A robot's forearm rolls on a hollow reducer, but the screw circles of the two do not match. Design the part that joins them. Levels are in mm from the reducer's output face, along the roll axis.

- Reducer: pilot 64 diameter, 3 high; eight M6 threads on a 92 circle, first at 22.5°. Class 12.9 screws, about 15 kN each.
- Forearm: flat face at level 12, opening 60 diameter. Its M6 screws come from the front on a 128 circle at −25, 15, 55, 120, 150 and 225°; 6 mm dowels at 90 and 270°.
- A plastic cable tube, 49.16 diameter at its seat, is held on the axis from level 5 to 22.
- The housing round the part is bored 149.
- Load: 86 N m of peak torque and 120 N m of bending from the forearm's weight.
- Low mass matters. 200 a year.

The reducer's screws must go in first and end up below the forearm's face, so the part is a disc with sunk heads. It is 12 mm thick and 146 mm across, which leaves 1.5 mm all round in the housing.

The head seats are 7 mm deep for 6 mm heads and leave a 5 mm floor. Under each head 15 kN presses on a ring 9.4 mm outside and 6.6 mm inside, about 35 mm², or 430 MPa. That is too much for 6061-T6, so I use 7075-T6, which yields at about 500 MPa and keeps the part light as well.

The forearm's six M6 threads run through the full 12 mm, and the screws enter 9 mm of them, one and a half diameters. The dowel holes are reamed 9 mm deep.

A 56 mm boss stands 10 mm proud inside the forearm's opening. It lengthens the 49 mm bore that grips the cable tube, and an M3 set screw in it stops the tube from turning. A 64 mm recess at the back centres the disc on the reducer. It is turned, then drilled and tapped.

The part in CadQuery (millimetres):

```python
"""J4 hub. Z is the roll axis, toward the forearm; the reducer's output face, level 0 of the brief, lies at z = 241."""

import math
import cadquery as cq


def circle_of(d, count, first=0.0, at=(0, 0)):
    """Evenly spaced places on a pitch circle."""
    turns = [math.radians(first + 360 * k / count) for k in range(count)]
    return [(at[0] + d / 2 * math.cos(a), at[1] + d / 2 * math.sin(a)) for a in turns]


LEAD_IN = 0.5
PITCH = {3: 0.5, 4: 0.7, 5: 0.8, 6: 1.0, 8: 1.25, 10: 1.5, 12: 1.75, 16: 2.0}  # ISO 261 coarse
CLEAR = {3: 3.4, 4: 4.5, 5: 5.5, 6: 6.6, 8: 9, 10: 11, 12: 13.5, 16: 18}  # ISO 273 medium, which has 17.5 for M16
J4_OUTPUT = 241
J4_HUB = 253
J4_HUB_SCREWS = circle_of(92, 8, 22.5)
FOREARM_SCREWS = [circle_of(128, 1, turn)[0] for turn in (-25, 15, 55, 120, 150, 225)]
HUB_NECK = 263
FOREARM_DOWELS = circle_of(128, 2, 90)

# A half section of corners (radius, level), with both ends chamfered
J4_HUB_SECTION = [
    (146 / 2 - LEAD_IN, J4_OUTPUT),
    (146 / 2, J4_OUTPUT + LEAD_IN),
    (146 / 2, J4_HUB),
    (56 / 2, J4_HUB),
    (56 / 2, HUB_NECK - LEAD_IN),
    (56 / 2 - LEAD_IN, HUB_NECK),
    (49 / 2 + LEAD_IN, HUB_NECK),
    (49 / 2, HUB_NECK - LEAD_IN),
    (49 / 2, J4_OUTPUT + 4),
    (64 / 2, J4_OUTPUT + 4),
    (64 / 2, J4_OUTPUT + LEAD_IN),
    (64 / 2 + LEAD_IN, J4_OUTPUT),
]

part = cq.Workplane("XZ").polyline(J4_HUB_SECTION).close().revolve(360, (0, 0), (0, 1))

# output screws in their seats, forearm screws, dowels
part = (
    part.copyWorkplane(cq.Workplane("XY", origin=(0, 0, J4_HUB)))
    .pushPoints(J4_HUB_SCREWS)
    .cboreHole(CLEAR[6], 11, 7)
    .pushPoints(FOREARM_SCREWS)
    .hole(6)
    .pushPoints(FOREARM_DOWELS)
    .hole(6, 9)
)

# set screw, through one wall of the neck
part = (
    part.copyWorkplane(cq.Workplane("YZ", origin=(56 / 2, 0, 0)))
    .pushPoints([(0, HUB_NECK - 4)])
    .hole(3, (56 - 49) / 2 + 2 * PITCH[3])
)

result = part
```
